We need 600 a year of the fixed end piece for a flexible 50 mm2 copper braid in a robot welding torch; it takes 350 A at 50% duty from the parts that clamp it and passes it into the braid, which is brazed on underneath over a 6 mm length. It is squeezed with 4.4 kN between a neck, whose top face is zero and whose 18 mm bore it seals, and a coupling 3 mm higher inside a 30 mm skirt, where a 15 x 1.5 O-ring seals the joint; a 4 mm key pin passes through at 12.75 mm from the axis. Gas at 15 L/min comes down through six 2 mm holes on a 10.5 mm circle in an insulating collar, 14.95 mm in diameter and reaching from -4.5 to +2.5, which this piece must centre, and goes on round a 6 mm wire guide.

Low resistance at a clamped joint asks for soft, clean faces, so this is copper, turned from bar and silver plated 5 um.

The flange fills the 3 mm between neck and coupling and is 29.95 mm across to sit in the skirt. Below it a 17.95 mm pilot, 9 mm long, enters the neck with an O-ring groove. A barrel of 10.5 x 6 mm under that takes the braid.

Inside, a 15 mm bore centres the collar, with 0.5 mm free under it. Next comes a 13 mm chamber. The collar's holes reach out to a 12.5 mm circle, so without the chamber the gas would meet a ledge instead of the 8 mm bore below. At 13 mm it leaves 1.3 mm of wall behind the groove.

An 18 mm recess, 1.2 mm deep, holds the upper O-ring. The key pin's slot is 4.1 mm wide and open to the rim, which leaves 1.6 mm to that recess.

The part in CadQuery (millimetres):

```python
"""Shunt head. Clamped between nozzle body and coupling cap: leads the current into the shunt and centres the wire guide."""

import cadquery as cq

LEAD = 0.5
GLAND_W = 2
GLAND_H = 1.2
HEAD_Z = 160
CAP_Z = 163
KEYWAY_W = 4.1
KEYWAY_FLOOR = 10.6
HEAD_D = 29.95
HEAD_BORE = 18
STALK_BORE = 8
BARREL_D = 10.5
BARREL_L = 6
PILOT_D, PILOT_L, PILOT_SEAL, COLLAR_SEAT, PLENUM = 17.95, 9, -6.8, (15, -5), (13, -6.5)
HEAD_T = CAP_Z - HEAD_Z


def shaft(diameter, z, top):
    """A round shaft that rises from z to top."""
    return cq.Workplane("XY", origin=(0, 0, z)).circle(diameter / 2).extrude(top - z)


def groove(root, middle, width):
    """The ring that cuts an outside groove."""
    return (
        cq.Workplane("XY", origin=(0, 0, middle - width / 2))
        .circle(root)
        .circle(root / 2)
        .extrude(width)
    )


end = -PILOT_L - BARREL_L
barrel = shaft(BARREL_D, end, -PILOT_L).faces("<Z").chamfer(LEAD)
pilot = shaft(PILOT_D, -PILOT_L, 0).faces("<Z").chamfer(LEAD)
head = shaft(HEAD_D, 0, HEAD_T).faces(">Z").chamfer(LEAD).union(pilot).union(barrel)
head = head.cut(groove(HEAD_BORE - 2 * GLAND_H, PILOT_SEAL, GLAND_W))

for diameter, floor in ((HEAD_BORE, HEAD_T - GLAND_H), COLLAR_SEAT, PLENUM, (STALK_BORE, end)):
    head = head.cut(shaft(diameter, floor, HEAD_T))

keyway = (
    cq.Workplane("XY")
    .center(KEYWAY_FLOOR + HEAD_D / 4, 0)
    .slot2D(HEAD_D / 2, KEYWAY_W)
    .extrude(HEAD_T)
)

result = head.cut(keyway)
```
